A hollow shaft has to carry a motor's rotor and drive a gear with it, at 2,500 rpm.

Zero is the gear's input face: 54 mm outside, 36 mm bore, six M4 threads on a 45 mm circle, first at 30°. The rotor, with a 62 mm bore, starts at 1.5 mm and is bonded on. A ball bearing 25 × 37 × 7 sits from 51 to 58 mm. A 20 mm cable tube runs through the middle and turns slowly on its own; its bearing, 20 × 27 × 4, sits inside your shaft from 30 to 34 mm and goes in from the gear's side. The brake's disc slides on between 63 and 71 mm and must not turn on the shaft. An encoder ring of 24.82 mm bore stops on the shaft's end at 89.5 mm.

Torque peaks at 6.7 N·m; the brake gives 4.5. Quantity: 1,000 a year.

Two bearing seats must run true with thin walls between them, so I turn the shaft from C45 bar, blacken it and grind the seats.

The hub is 61.95 mm across and 38 mm long, which leaves 0.05 mm on the diameter for the rotor's glue. A rim at its foot reaches 2.5 mm over the gear's input and centres on it. Six long M4 screws pass through the hub.

Behind it a 28.5 mm shoulder stops the rear bearing, on a 25.01 mm journal. The small bearing's seat, 26.99 mm, opens toward the gear through a cone. From there on the bore is 21 mm and clears the cable tube by 0.5 mm all round.

Two flats, 23.8 mm apart, drive the brake disc. They leave the thinnest wall, 1.4 mm, but 4.5 N·m makes only about 4 MPa of shear there. They run to the shaft's end, so the disc slides straight on.

CAD program (CadQuery, mm):

```python
"""Shoulder motor shaft. Its axis is z; the gear's input face lies at z = -34, and the shaft's end with the encoder ring at z = 55.5."""

import cadquery as cq

K5 = 0.01  # how tight a bearing's turning ring sits
BOND = 0.05  # of every bonded seat
EDGE = 0.3
FLAT_DEPTH = 0.5  # of the flats that drive the brake disc

journal, bearing_w, shoulder = 25, 7, 28.5
tube_d = 20
steady_d, steady_w = 27, 4
gear_bore, in_d, in_pcd = 36, 54, 45
in_clearance = 4.3
motor_bore, hub_l = 62, 38

input_z = -34
foot_z = input_z - 2.5  # where the rim ends that centres the motor shaft on the wave generator
rotor_z = input_z + 1.5
hub_z = input_z + hub_l
bearing_z = 17
back_z = bearing_z + 11
shaft_z = 55.5
steady_z = hub_z - 4 - steady_w  # where the bearing lies that steadies the output shaft in the motor shaft's hub
stop_z = steady_z + steady_w

rim_d = motor_bore + 3
hub_d = motor_bore - BOND
end_d = journal - 0.2
bore = tube_d + 1
seat_d = steady_d - K5
across_flats = end_d - 2 * FLAT_DEPTH

# corners (diameter, z)
profile = [
    (in_d, foot_z + EDGE),
    (in_d + 2 * EDGE, foot_z),
    (rim_d - 2 * EDGE, foot_z),
    (rim_d, foot_z + EDGE),
    (rim_d, rotor_z),
    (hub_d, rotor_z),
    (hub_d, hub_z - EDGE),
    (hub_d - 2 * EDGE, hub_z),
    (shoulder, hub_z),
    (shoulder, bearing_z),
    (journal + K5, bearing_z),
    (journal + K5, bearing_z + bearing_w),
    (end_d, bearing_z + bearing_w + 0.6),
    (end_d, shaft_z - EDGE),
    (end_d - 2 * EDGE, shaft_z),
    (bore, shaft_z),
    (bore, stop_z + 0.5),
    (steady_d - 2, stop_z + 0.5),
    (steady_d - 2, stop_z),
    (seat_d, stop_z),
    (seat_d, steady_z),
    (gear_bore, steady_z - (gear_bore - seat_d) / 2),
    (gear_bore, input_z),
    (in_d, input_z),
]

shaft = (
    cq.Workplane("XZ")
    .polyline([(d / 2, z) for d, z in profile])
    .close()
    .revolve(360, (0, 0, 0), (0, 1, 0))
)

flats = (
    cq.Workplane("XY", origin=(0, 0, back_z))
    .pushPoints([(across_flats / 2 + 1, 0), (-across_flats / 2 - 1, 0)])
    .box(2, journal, shaft_z - back_z, centered=(True, True, False))
)
shaft = shaft.cut(flats)

screw_holes = (
    cq.Workplane("XY", origin=(0, 0, hub_z))
    .polarArray(in_pcd / 2, 30, 360, 6)
    .circle(in_clearance / 2)
    .extrude(-hub_l)
)

result = shaft.cut(screw_holes)
```
